- Job: housing of an air-blown sheet gripper. It feeds air to a deflector disc and guides the jets outwards to its flat lower face.
- Datum: lower face z = 0, on the axis.
- Deflector: 22 mm disc from z = 0.4; its lip, 20 to 22 mm across, bears up at z = 2.4 with 620 N. Hub 14 mm to z = 4.8, air leaving its side at z = 2.5 to 4. M5 stem to z = 11.2.
- Above: flat plate, four M4 screws on a 32 mm circle, 6 mm deep; central M5 stud or M5 × 5 set screw, sunk.
- Sides, at 0 and 90 degrees: M5 inlets with plugs; sealing ring 7.5 mm, head 8.1 mm over corners, bevelled to 6.8 mm at its outer face, 3.6 mm high with ring, stud 4 mm. Nothing may project.
- Below: three pads, spigots 1.4 × 1.2 mm, on a 36.5 mm circle at 62, 182 and 302 degrees.
- Air 0.6 MPa, proof 0.75.
- Room: 45 mm circle, 19 mm high; under 50 g.
- 2,000 a year.

Every inlet must reach one chamber, and the mass limit is tight, so I turn the body from 6061-T6 bar, 40 × 17 mm, and mill the rest; it comes to about 44 g. It is clear anodised.

The recess has a flat roof at z = 2.4 for the lip. Its 40 degree cone is blended R2 at both ends to keep the jets on the wall.

A 19 mm chamber lies above the lip and rises as a ring to z = 13, round a 12 mm boss. The boss keeps 3.5 mm of wall round the M5 thread, which runs right through: stem from below, fitting from above. That leaves 5.8 mm over the stem, enough to sink the set screw.

The side ports enter the ring at z = 10.2. Their 10 mm counterbores seat the rings 16 mm from the axis, so the heads end 19.6 mm out, where the rims of their bevelled faces lie 0.1 mm inside the round wall. The pad holes are 1.5 mm wide and 2 mm deep, so no spigot bottoms.

CAD program (build123d, mm):

```python
"""Silver body."""

import math
from collections import namedtuple
from build123d import *

Thread = namedtuple("Thread", "name d pitch drill angle")
M4 = Thread("M4", 4, 0.7, 3.3, 60)  # ISO 261
M5 = Thread("M5", 5, 0.8, 4.2, 60)  # ISO 261
TAP_LEAD = 2.5  # pitches of unfinished thread behind a tap's tip
BODY_D = 40
BODY_H = 17
BOLT_CIRCLE = 32
MOUNT_COUNT = 4
MOUNT_ANGLE = 45  # from the body's x axis
MOUNT_THREAD_DEPTH = 6  # of full thread
MOUNT_TAP_DEPTH = MOUNT_THREAD_DEPTH + TAP_LEAD * M4.pitch
MOUNT_DRILL_DEPTH = 9
LAND_D = 24  # roof of the recess, on which the core's lip seats
RECESS_DEPTH = 2.4
CONE_ANGLE = 40  # from the working face
CONE_BLEND = 2  # keeps the jets on the wall
CONE_MOUTH_D = LAND_D + 2 * RECESS_DEPTH / math.tan(math.radians(CONE_ANGLE))
CHAMBER_D = 19
CHAMBER_CORNER = 0.4
LEAD_IN = 0.2  # beyond the major diameter, where the core enters the inlet's thread
BOSS_D = 12  # inside the ring chamber
RING_TOP_Z = 13  # the chamber rises as a ring to meet the side ports
PORT_ANGLES = (0, 90)
PORT_Z = 10.2
PORT_BORE_D = 10
PORT_EDGE = 0.2
PORT_SEAT_R = 16  # from the axis to the sealing face
PORT_MOUTH_D = 5.3
PAD_COUNT = 3
PAD_HOLE_DEPTH = 2  # the pad seats by its head, and spare glue has room above it
PAD_HOLE_CHAMFER = 0.3
Version = namedtuple("Version", "edge inlet inlet_mouth_d mount_mouth_d pad_d pad_circle pad_angle "
                                "inlet_free pad_hole_d boss_z hub_h neck_d neck_l bore_d")
SILVER = Version(
    edge=0.3, inlet=M5, inlet_mouth_d=6.3, mount_mouth_d=4.7, pad_d=2.5, pad_circle=36.5, pad_angle=62,
    inlet_free=5.8, pad_hole_d=1.5, boss_z=5.1, hub_h=4.4, neck_d=4, neck_l=1.1, bore_d=2.4,
)
ON_BASE = (Align.CENTER, Align.CENTER, Align.MIN)


def corners(sketch, *points):
    """The sketch's vertices at these points."""
    return [sketch.vertices().sort_by_distance(point)[0] for point in points]


def puck(version):
    """The body without its ring chamber and side inlets: the outside, the recess and chamber, the inlet, the mounting holes and the pads' holes."""
    rim, top_edge = (BODY_D / 2, 0), (BODY_D / 2, BODY_H)
    land, mouth = (LAND_D / 2, RECESS_DEPTH), (CONE_MOUTH_D / 2, 0)
    chamber_roof, chamber_edge = (CHAMBER_D / 2, version.boss_z), (CHAMBER_D / 2, RECESS_DEPTH)
    with BuildPart() as body:
        with BuildSketch(Plane.XZ) as section:
            Polygon((0, version.boss_z), chamber_roof, chamber_edge, land, mouth, rim, top_edge, (0, BODY_H), align=None)
            fillet(corners(section, land, mouth), CONE_BLEND)
            fillet(corners(section, chamber_roof), CHAMBER_CORNER)
            chamfer(corners(section, rim, top_edge), version.edge)
        revolve(axis=Axis.Z)
        # Inlet: one thread, for the fitting from above and the core from below
        with Locations((0, 0, BODY_H)):
            CounterSinkHole(version.inlet.d / 2, version.inlet_mouth_d / 2, BODY_H - version.boss_z, 90)
        with Locations(Pos(0, 0, version.boss_z) * Rot(180, 0, 0)):
            CounterSinkHole(version.inlet.d / 2, version.inlet.d / 2 + LEAD_IN, BODY_H, 90)
        # Mounting face: 4 x M4 on a 32 mm circle
        with Locations((0, 0, BODY_H)), PolarLocations(BOLT_CIRCLE / 2, MOUNT_COUNT, MOUNT_ANGLE):
            CounterSinkHole(M4.d / 2, version.mount_mouth_d / 2, MOUNT_TAP_DEPTH, 90)
            Hole(M4.drill / 2, MOUNT_DRILL_DEPTH)
        with PolarLocations(version.pad_circle / 2, PAD_COUNT, version.pad_angle), Locations(Rot(180, 0, 0)):
            CounterSinkHole(version.pad_hole_d / 2, version.pad_hole_d / 2 + PAD_HOLE_CHAMFER, PAD_HOLE_DEPTH, 90)
    return body.part


def port_seat(angle):
    """The sealing face of a side port: z points out of the body, x is level."""
    return Rot(0, 0, angle) * Location(Plane((PORT_SEAT_R, 0, PORT_Z), x_dir=(0, 1, 0), z_dir=(1, 0, 0)))


with BuildPart() as body:
    add(puck(SILVER))
    # Ring chamber round the boss
    with BuildSketch(Plane.XY.offset(RECESS_DEPTH)):
        Circle(CHAMBER_D / 2)
        Circle(BOSS_D / 2, mode=Mode.SUBTRACT)
    extrude(amount=RING_TOP_Z - RECESS_DEPTH, mode=Mode.SUBTRACT)
    # Side inlets, M5 to ISO 16030, each in a counterbore that sinks its plug
    seats = [port_seat(angle) for angle in PORT_ANGLES]
    with Locations(*seats):
        Cylinder(PORT_BORE_D / 2, BODY_D / 2 - PORT_SEAT_R, align=ON_BASE, mode=Mode.SUBTRACT)
    chamfer(body.edges(Select.LAST).filter_by(GeomType.BSPLINE), PORT_EDGE)
    with Locations(*seats):
        CounterSinkHole(M5.d / 2, PORT_MOUTH_D / 2, PORT_SEAT_R - (CHAMBER_D + BOSS_D) / 4, 90)

result = body.part
```
